Design the upright wall round the shelf of a wafer load port. Distances run forward from the frame's front face and down from the shelf's upper surface.
- Top panel: 4 mm 5052 sheet, 367 mm wide, flush with the wall's upper edge. Its front is an R598 arc that peaks 450 mm forward, with R6 corners. Its rear edge is 0.3 mm off the frame.
- Base plate: same shape but 0.5 mm smaller at the sides and front, 85 to 95 mm down. Wall and top are lowered over it as one.
- Pedestal cover: 364 mm wide, upper edge 99.5 mm down. The wall hides that edge, and lets the cover rise 4 mm for removal.
- Nothing may reach more than 453 mm forward.
- People lean on the front edge with 300 N. The top rests on two brackets 332 mm apart.
- Hands touch the edges.
- 400 a year, in a sheet-metal shop.

The wall follows the top panel on three sides and is open at the rear, where the frame stands. One strip of 2 mm 5052, about 1.2 m long, does this without a joint. It is cut by laser, bent at both corners on the brake and rolled to R600 across the front. The corners are 6 mm inside, three times the thickness.

The sheet puts the front at 452 mm, 1 mm inside the limit. The inside clears the base plate by 0.5 mm and the pedestal cover by 1.5 mm a side, so the cover can rise. A height of 100 mm hides the cover's edge by 0.5 mm.

That height also stiffens the shelf. Taken as a straight beam that carries all 300 N between the brackets, the front sees 300 × 332 / 4 = 24,900 N mm. Over 2 × 100² / 6 = 3333 mm³ that is 7.5 MPa.

The top is the same alloy and is stitch-welded from inside. The edges are dressed for hands, and both pieces are painted after welding.

The part in OpenSCAD (millimetres):

```openscad
// Stage skirt: the wall round the shelf. y = 0 is the frame's front face, and forward is -y.
// z = 0 is the wall's lower edge, 100 below the shelf's upper surface; STAGE_Z counts up from the frame's foot.

$fn = 96;

STAGE_W = 371;
STAGE_L = 452;
STAGE_Z = [743, 843];
STAGE_BOW = 600;
STAGE_R = 8;
SKIRT_T = 2;
STAGE_GAP = 0.3;
eps = 0.01;

// A plate with an arc for its front edge.
module bowed(width, y, bow, corner) {
    intersection() {
        offset(r = corner)
            intersection() {
                translate([0, y[0] + bow])
                    circle(bow - corner, $fn = 720);
                translate([corner - width / 2, y[0]])
                    square([width - 2 * corner, y[1] - y[0]]);
            }
        // the back corners stay sharp
        translate([-width / 2 - eps, y[0] - eps])
            square([width + 2 * eps, y[1] - y[0] + eps]);
    }
}

module stage_plan(inset, over = 0) {
    bowed(STAGE_W - 2 * inset, [inset - STAGE_L, over - STAGE_GAP],
          STAGE_BOW - inset, STAGE_R - inset);
}

module skirt() {
    linear_extrude(STAGE_Z[1] - STAGE_Z[0])
        difference() {
            stage_plan(0);
            stage_plan(SKIRT_T, eps);
        }
}

skirt();
```
